Design the floor of a small air box that rides on the wrist. It closes the shell from below and completes the clamps round six soft tubes.

Datum: the distributor's axis, at passage height, x forward. The shell's rim is at z = -5.9. Its outline runs from x = -12 to 20 and is 58 mm wide, with corner radii of 9 mm behind and 2 in front. Its walls are 1.6 mm thick. Slots for the tubes, 5.7 mm wide at z = 0 and 6.6 at the rim, are at y = ±7.5 and ±22.5 in front and ±16 behind. Four posts with 1.7 mm pilot holes end at z = -3.9, at (14.4, ±15) and (-6.4, ±10). The distributor is a 7 mm tube along y, with a 6 mm branch toward each slot.

Each tube presses down with about 10 N, all the time. The underside faces the skin; stay above z = -9. We'll take 30,000 a year.

Sixty newtons of steady push would bow a plain floor and open the seam. I keep the floor at 1.6 mm and add a brace, 1.2 mm wide and 50 long, across it at each pair of posts.

Six tongues rise into the shell's slots. They are 6 mm wide and 1.4 thick, and hollowed to a 5.7 mm round, so each tube is held from below as it is from above. Three cradles at y = 0 and ±11.5 carry the distributor.

Four tapping screws, 2.2 × 9.5 mm, come from below into the posts. Their heads lie 0.3 mm deep in 4.6 mm wells, away from the skin, on 1.4 mm of plastic. The wells' tops are at z = -4.0, 0.1 mm short of the posts, so the screws draw the rim tight before the posts seat.

It is moulded in ABS like a tray, parted at the top of the floor. The lower edge has a 0.7 mm radius.

The part in CadQuery (millimetres):

```python
"""Box base. A braced floor with tongues that close the cover's slots, and cradles for the distributor. Here x = 0 is on the box's front face, 20 mm ahead of the distributor's axis"""

import math
import cadquery as cq

RING_FOLD, LITTLE_FOLD, THUMB_FOLD = (45, 11, 6, 12, 12), (68, 37.6, 12.5, 25, 5), (45, -38, 165, 42, 14)
ARCH = [RING_FOLD, LITTLE_FOLD]  # folds in the glove's cloth; the floor takes only the order of the four fingers from DIGITS, for its front slots
DIGITS = {
    "index": ([], (63.5, -25, -5), 6, 2, 250),
    "middle": ([], (71.5, 0, 0), 6, 2, 250),
    "ring": ([RING_FOLD], (62, 24, 9), 6, 2, 250),
    "little": (ARCH, (68, 49.3, 14), 4, 1, 200),
    "thumb": ([THUMB_FOLD], (42, -64.5, -22), 4, 2, 120),
}
FINGERS = list(DIGITS)[:4]
VALVE_PITCH = 15
BOX_L, BOX_W, BOX_H, BOX_WALL, BOX_REAR_R, BOX_FRONT_R, BOX_EDGE_R = 32, 58, 15, 1.6, 9, 2, 1
SCREW_INSET, REAR_SCREW_Y = 5.6, 10  # two screws stand close behind each wall that clamps tubes
SCREW_D = 2.2
SCREW_Z = -5.4
WELL_D = 4.6
WELL_FLOOR = 1.4
MAIN_X = -20
MAIN_D = 7
MAIN_L = 49.6
REAR_Y = 16


def valve_y(digit):
    return (FINGERS.index(digit) - 1.5) * VALVE_PITCH


SCREW_ROWS = [(-SCREW_INSET, VALVE_PITCH), (SCREW_INSET - BOX_L, REAR_SCREW_Y)]
SCREWS = [(x, side * y) for x, y in SCREW_ROWS for side in (-1, 1)]

FLOOR_Z = BOX_WALL - BOX_H / 2
RIB_T, TONGUE_H, RIBS = 1, 3.8, [(MAIN_X, y) for y in (-11.5, 0, 11.5)]  # between the branches of the distributor
BRACE_T = 1.2
BRACE_L = 50
SLOT_W = 5.7
SLOTS = [(0, valve_y(d), SLOT_W) for d in FINGERS] + [(-BOX_L, y, SLOT_W) for y in (-REAR_Y, REAR_Y)]

outline = (
    cq.Sketch()
    .rect(BOX_L, BOX_W)
    .vertices("<X")
    .fillet(BOX_REAR_R)
    .reset()
    .vertices(">X")
    .fillet(BOX_FRONT_R)
    .reset()
)
base = (
    cq.Workplane("XY", origin=(-BOX_L / 2, 0, FLOOR_Z))
    .placeSketch(outline)
    .extrude(-BOX_WALL, taper=1)
    .faces("<Z")
    .edges()
    .fillet(BOX_EDGE_R - 0.3)
)

floor = cq.Workplane("XY", origin=(0, 0, FLOOR_Z))
tongues = [(x + math.copysign(BOX_WALL / 2 - 0.05, MAIN_X - x), y, width) for x, y, width in SLOTS]
for x, y, width in tongues:
    base = base.union(floor.center(x, y).rect(BOX_WALL - 0.2, width + 0.3).extrude(TONGUE_H, taper=1))
base = base.union(floor.pushPoints(RIBS).rect(MAIN_D + 0.6, RIB_T + 0.1).extrude(TONGUE_H, taper=1))
for x, y, width in tongues:
    base = base.cut(cq.Workplane("YZ", origin=(x, y, 0)).circle(width / 2).extrude(BOX_WALL, both=True))
base = base.cut(cq.Workplane("XZ", origin=(MAIN_X, 0, 0)).circle(MAIN_D / 2).extrude(MAIN_L / 2, both=True))

post_h = SCREW_Z + WELL_FLOOR - FLOOR_Z
base = base.union(floor.pushPoints(SCREWS).circle(WELL_D / 2 + 1.1).extrude(post_h))
base = base.union(floor.pushPoints([(x, 0) for x, _ in SCREW_ROWS]).rect(BRACE_T, BRACE_L).extrude(post_h, taper=1))

screws = cq.Workplane("XY", origin=(0, 0, SCREW_Z)).pushPoints(SCREWS)
base = base.cut(screws.circle(WELL_D / 2).extrude(-BOX_H))
screws = cq.Workplane("XY", origin=(0, 0, SCREW_Z)).pushPoints(SCREWS)
base = base.cut(screws.circle(SCREW_D / 2 + 0.1).extrude(BOX_H / 2, both=True))

result = base
```
